A benchtop spin coater's floor and back carry its spindle, electrics and services. Datum: spindle axis, floor's upper face; y rearward, z up.

- Spindle: M5 pillars at (±42,±42); 7 mm screw heads come out downward at (±20.5,±20.5).
- Floor, (x,y): M4 feet (±92,−197), (±92,87); supply M3 (43.5,−139.5), (43.5,−106.5); its hood M4 (−15,−62.5), (75,−62.5), dripping at y=−183; valve M4 (88,14), (88,36); driver board M3, x −56, 12, 56, y 56, 104; heat bar M3 (±29,80); four earth wires, M4.
- Rear face, y=115, (x,z): C14 inlet 28.5×33 (−78,45), M3 ±20; hatch M4 60×112 about (−11,75); trap M4 (36,57.5), (72,57.5), ø15 fittings (44,45), (64,45), ø25 switch (54,65); M14 vacuum union (93,18); 24 mm pipe grommet (93,79.4); brace M4 (±80,149.5).
- Cover sides, x=±113.5, M4: y −170, −30, 70 at z 9; y 104 at z 151. The cover's roof has its underside at z 173.5; its front flanges reach in to x=±99. Front panel, y=−223.5, M4: x=±83, z=9.
- Loads: 14 kg machine, 50 N hand. Vent 20 W.
- 120 a year.

Floor and rear wall are one folded sheet, so the holes for spindle, brace and services all come from a single laser cut. It is 2 mm DC01 steel, powder-coated, with 2 mm inside bends. The powder must be masked off round the four earth studs and under the screws of spindle, brace, hood, hatch and trap, for these parts are earthed through the chassis. At 120 a year a press tool would not pay.

Flanges 18 mm deep run along the floor's front and sides and up both edges of the rear wall. They stiffen the sheet and hold clinch nuts for cover and panel, which can then be screwed on from outside. The rear wall's flanges stand 0.4 mm inside the cover, as room for powder and folding errors.

The floor carries the pillars' weight; the brace, screwed to the rear wall, helps to keep them upright. Four 8 mm holes under the spindle let the 7 mm screw heads out.

Twelve slots of 32 × 3 mm lie under the hood's dripping edge. They let air in and drips out, and warm air leaves by the hatch opening. One joined opening passes the trap's fittings and switch.

The model, in FreeCAD:

```python
"""Chassis. Floor and rear wall in one sheet. Here z counts from the bench, 17 below the floor's upper face; x and y count from the spindle axis."""

from math import cos, radians, sin, sqrt, tan
import FreeCAD as App
import Part
from FreeCAD import Vector

UP = Vector(0, 0, 1)
REAR = Vector(0, 1, 0)
FRONT = Vector(0, -1, 0)
BOTH = (-1, 1)
CLEAR = {3: 3.4, 4: 4.5, 5: 5.5}
LOOSE_HOLE = 5  # for M4, across bends
CLINCH_HOLE = {3: 4.2, 4: 5.4}
WIDTH = 230
HALF = WIDTH / 2
NOSE = 110
CABINET_H = 178
FOOT_H = 15
FOOT_X = 92
FOOT_INSET = 28
SHEET = 1.5  # every inside bend radius is one thickness
CHASSIS_T, CHASSIS_FLANGE, FLANGE_HOLE = 2, 18, 11
INNER_W = 194
GASKET_GAP = 1
FOLD_PLAY = 0.4  # a side, for powder and folds where one folded piece lies in another
VENT_L, VENT_W, VENT_PITCH = 32, 3, 8
FLOOR_VENTS = 12
FLOOR_VENT_INSET = 30
HATCH_X = -11
HATCH_Z = 92
HATCH_OPENING = (70, 98)
HATCH_SCREWS = (60, 112)
SIDE_SCREW_Y, SIDE_SCREW_DROP = (-170, -30, 70), 25
FLOOR_Z = FOOT_H + CHASSIS_T
TOP_Z = FOOT_H + CABINET_H
ROOF_Z = TOP_Z - GASKET_GAP
FRONT_Y = -HALF - NOSE
ROW_SCREW_X = 83
FALL = 2  # bowl and waste pipe slope toward their outlets
CROWN_Z = 194
DRAIN_AT = (0, -93)
PIPE_DROP = 63
PIPE_HEADING = 30
PIPE_X = 93
PIPE_HOLE = 24
BOLT_CIRCLE = 58
KEY_HOLE = 8
PLATE_T = 10
PILLAR_L = 138.5
PILLAR_PITCH = 84
BRACE_SCREW_X = 80
BRACE_Z = FLOOR_Z + PILLAR_L
PLATE_Z = BRACE_Z + SHEET
PAN_Z = PLATE_Z + PLATE_T
TRAP_X = 54
TRAP_Z = 37
TRAP_PORT_H = 25
SWITCH_PORT_H = 45
RISER_R = 10
TRAP_SCREW_X = 18
TRAP_SCREW_H = 37.5
FITTING_HOLE, SWITCH_HOLE = 17, 27
INLET_X = -78
INLET_Z = 62
INLET_CUTOUT = (28.5, 33)
INLET_HOLES = 40
SUPPLY_AT, SUPPLY_SIZE, SUPPLY_HOLES = (30, -125), (129, 97, 30), [(13.5, -14.5), (13.5, 18.5)]
HOOD_GAP = 1.5
HOOD_HOLES = [(i * 45, 12.5) for i in BOTH]
DRIVER_AT, DRIVER_W, DRIVER_H = (0, 80), 120, 56
DRIVER_HOLES = [(x, j * (DRIVER_H / 2 - 4)) for x in (4 - DRIVER_W / 2, 12, DRIVER_W / 2 - 4) for j in BOTH]
HEAT_BAR_HOLES = 58
VALVE_AT = (PIPE_X, 25, 25)
VALVE_W = 22
VALVE_PORT = 10
VALVE_HOLES = 22
BRACKET_SCREW_X = -18
VACUUM_BULKHEAD = 14
FLOOR_STUDS = [(-79, -22), (-48, -192), (-80, -100), (-28, -200)]  # for the earth wires of inlet, supply, cover and panel
STUD_D = 4


def on_floor(x, y):
    """A point on the underside of the floor."""
    return Vector(x, y, FOOT_H)


def on_rear(x, z):
    """A point on the outside of the rear wall."""
    return Vector(x, HALF, z)


PIPE_START = Vector(*DRAIN_AT, PAN_Z + SHEET) + Vector(0, CROWN_Z - PAN_Z, 0) * tan(radians(FALL))
PIPE_KNEE = PIPE_START - Vector(0, 0, PIPE_DROP)
PIPE_ELBOW = PIPE_KNEE + Vector(1, tan(radians(PIPE_HEADING)), -tan(radians(FALL)) / cos(radians(PIPE_HEADING))) * PIPE_X
PIPE_RUN = Vector(0, 1, -tan(radians(FALL)))
DRAIN_OUT = PIPE_ELBOW + PIPE_RUN * (HALF - PIPE_ELBOW.y)
VACUUM_IN = on_rear(VALVE_AT[0], VALVE_AT[2] + VALVE_PORT)
SILL_SEATS = [Vector(i * ROW_SCREW_X, FRONT_Y + SHEET, FOOT_H + FLANGE_HOLE) for i in BOTH]
BRACE_REAR_SEATS = [on_rear(i * BRACE_SCREW_X, BRACE_Z + FLANGE_HOLE) for i in BOTH]
TRAP_SEATS = [on_rear(TRAP_X + i * TRAP_SCREW_X, TRAP_Z + TRAP_SCREW_H) for i in BOTH]
HATCH_SEATS = [on_rear(HATCH_X + i * HATCH_SCREWS[0] / 2, HATCH_Z + j * HATCH_SCREWS[1] / 2) for i in BOTH for j in BOTH]
FOOT_SEATS = [on_floor(i * FOOT_X, y) for i in BOTH for y in (FRONT_Y + FOOT_INSET, HALF - FOOT_INSET)]
INLET_SEATS = [on_rear(INLET_X + i * INLET_HOLES / 2, INLET_Z) for i in BOTH]
SUPPLY_SEATS = [on_floor(SUPPLY_AT[0] + x, SUPPLY_AT[1] + y) for x, y in SUPPLY_HOLES]
HEAT_BAR_SEATS = [on_floor(DRIVER_AT[0] + i * HEAT_BAR_HOLES / 2, DRIVER_AT[1]) for i in BOTH]
DRIVER_SEATS = [on_floor(DRIVER_AT[0] + x, DRIVER_AT[1] + y) for x, y in DRIVER_HOLES]
BRACKET_SEATS = [on_floor(VALVE_AT[0] + VALVE_W / 2 + CHASSIS_T + BRACKET_SCREW_X, VALVE_AT[1] + j * VALVE_HOLES / 2) for j in BOTH]
HOOD_SEATS = [on_floor(SUPPLY_AT[0] + x, SUPPLY_AT[1] + SUPPLY_SIZE[1] / 2 + HOOD_GAP + y) for x, y in HOOD_HOLES]
RING_SEATS = [on_floor(x, y) for x, y in FLOOR_STUDS]
PILLAR_SEATS = [on_floor(i * PILLAR_PITCH / 2, j * PILLAR_PITCH / 2) for i in BOTH for j in BOTH]
KEY_SEATS = [on_floor(BOLT_CIRCLE / 2 * cos(radians(a)), BOLT_CIRCLE / 2 * sin(radians(a))) for a in range(45, 360, 90)]


def holes(places, d, inward):
    """Cylinders through the sheet, from places on its outside."""
    return [Part.makeCylinder(d / 2, CHASSIS_T, place, inward) for place in places]


def prism(curves, along):
    return Part.Face(Part.Wire([curve.toShape() for curve in curves])).extrude(along)


def slot(a, b, width, through):
    """A slot with the centres of its ends at a and b."""
    end = (b - a).normalize() * (width / 2)
    across = end.cross(through).normalize() * (width / 2)
    return prism([
        Part.Arc(a + across, a - end, a - across),
        Part.LineSegment(a - across, b - across),
        Part.Arc(b - across, b + end, b + across),
        Part.LineSegment(b + across, a + across),
    ], through)


def rear_window(x, z, size, r):
    """A rectangle with round corners through the rear wall."""
    w, h = size
    box = Part.makeBox(w, CHASSIS_T, h, Vector(x - w / 2, HALF - CHASSIS_T, z - h / 2))
    return box.makeFillet(r, [e for e in box.Edges if e.BoundBox.YLength > CHASSIS_T / 2])


def flange(corner, way, inward, width, leg, t):
    """A bend and its leg. corner: the middle of the sharp outside edge; way: how the sheet runs up to it; leg: outside length."""
    across = way.cross(inward)
    start = corner - way * (2 * t) - across * (width / 2)

    def at(x, y):
        return start + way * x + inward * y

    s = sin(radians(45))
    return prism([
        Part.Arc(at(0, 0), at(2 * t * s, 2 * t * (1 - s)), at(2 * t, 2 * t)),
        Part.LineSegment(at(2 * t, 2 * t), at(2 * t, leg)),
        Part.LineSegment(at(2 * t, leg), at(t, leg)),
        Part.LineSegment(at(t, leg), at(t, 2 * t)),
        Part.Arc(at(t, 2 * t), at(t * s, 2 * t - t * s), at(0, t)),
        Part.LineSegment(at(0, t), at(0, 0)),
    ], across * width)


t, side, front = CHASSIS_T, HALF - SHEET, FRONT_Y + SHEET
middle, length = (front + HALF) / 2, HALF - front - 4 * t
low, high = FOOT_H + CHASSIS_FLANGE + t, ROOF_Z - 3 * t

floor = Part.makeBox(2 * side - 4 * t, length, t, Vector(2 * t - side, middle - length / 2, FOOT_H))
flanges = [
    flange(Vector(0, HALF, FOOT_H), REAR, UP, 2 * (side - FOLD_PLAY) - 4 * t, ROOF_Z - FOOT_H - 2 * SHEET, t),
    flange(Vector(0, front, FOOT_H), FRONT, UP, INNER_W, CHASSIS_FLANGE, t),
]
for i in BOTH:
    out = Vector(i, 0, 0)
    flanges.append(flange(Vector(i * side, middle, FOOT_H), out, UP, length - 2 * t, CHASSIS_FLANGE, t))
    flanges.append(flange(Vector(i * (side - FOLD_PLAY), HALF, (low + high) / 2), out, FRONT, high - low, CHASSIS_FLANGE, t))
chassis = floor.multiFuse(flanges).removeSplitter()

cuts = holes(FOOT_SEATS, CLINCH_HOLE[4], UP)
cuts += holes(SILL_SEATS, CLINCH_HOLE[4], REAR)
cuts += holes(HATCH_SEATS + TRAP_SEATS, CLINCH_HOLE[4], FRONT)
for i in BOTH:
    low_seats = [Vector(i * side, y, FOOT_H + FLANGE_HOLE) for y in SIDE_SCREW_Y]
    high_seat = Vector(i * (side - FOLD_PLAY), HALF - FLANGE_HOLE, TOP_Z - SIDE_SCREW_DROP)
    cuts += holes(low_seats + [high_seat], CLINCH_HOLE[4], Vector(-i, 0, 0))
cuts += holes(PILLAR_SEATS, CLEAR[5], UP)
cuts += holes(BRACKET_SEATS + HOOD_SEATS, CLEAR[4], UP)
cuts += holes(SUPPLY_SEATS + HEAT_BAR_SEATS, CLEAR[3], UP)
cuts += holes(INLET_SEATS, CLEAR[3], FRONT)
cuts += holes(DRIVER_SEATS, CLINCH_HOLE[3], UP)
cuts += holes(RING_SEATS, STUD_D, UP)
cuts += holes([VACUUM_IN], VACUUM_BULKHEAD + 0.5, FRONT)
cuts += holes([DRAIN_OUT], PIPE_HOLE, FRONT)
cuts += holes(BRACE_REAR_SEATS, LOOSE_HOLE, FRONT)
cuts += holes(KEY_SEATS, KEY_HOLE, UP)  # the spindle's lower screws come out through these when its seal is changed

cuts.append(rear_window(INLET_X, INLET_Z, INLET_CUTOUT, 1))
cuts.append(rear_window(HATCH_X, HATCH_Z, HATCH_OPENING, 6))

# the trap's fittings, and its switch above them
port_z, switch_z = TRAP_Z + TRAP_PORT_H, TRAP_Z + SWITCH_PORT_H
cuts.append(slot(on_rear(TRAP_X - RISER_R, port_z), on_rear(TRAP_X + RISER_R, port_z), FITTING_HOLE, FRONT * t))
neck = RISER_R + 1
neck_z = switch_z - sqrt((SWITCH_HOLE / 2) ** 2 - neck ** 2)
cuts.append(prism([
    Part.LineSegment(on_rear(TRAP_X - neck, port_z), on_rear(TRAP_X - neck, neck_z)),
    Part.Arc(on_rear(TRAP_X - neck, neck_z), on_rear(TRAP_X, switch_z + SWITCH_HOLE / 2), on_rear(TRAP_X + neck, neck_z)),
    Part.LineSegment(on_rear(TRAP_X + neck, neck_z), on_rear(TRAP_X + neck, port_z)),
    Part.LineSegment(on_rear(TRAP_X + neck, port_z), on_rear(TRAP_X - neck, port_z)),
], FRONT * t))

vent_y, vent_reach = FRONT_Y + FLOOR_VENT_INSET, (VENT_L - VENT_W) / 2
for n in range(FLOOR_VENTS):
    x = SUPPLY_AT[0] + (n - (FLOOR_VENTS - 1) / 2) * VENT_PITCH
    cuts.append(slot(on_floor(x, vent_y - vent_reach), on_floor(x, vent_y + vent_reach), VENT_W, UP * t))

result = chassis.cut(cuts).removeSplitter()
Part.show(result)
```
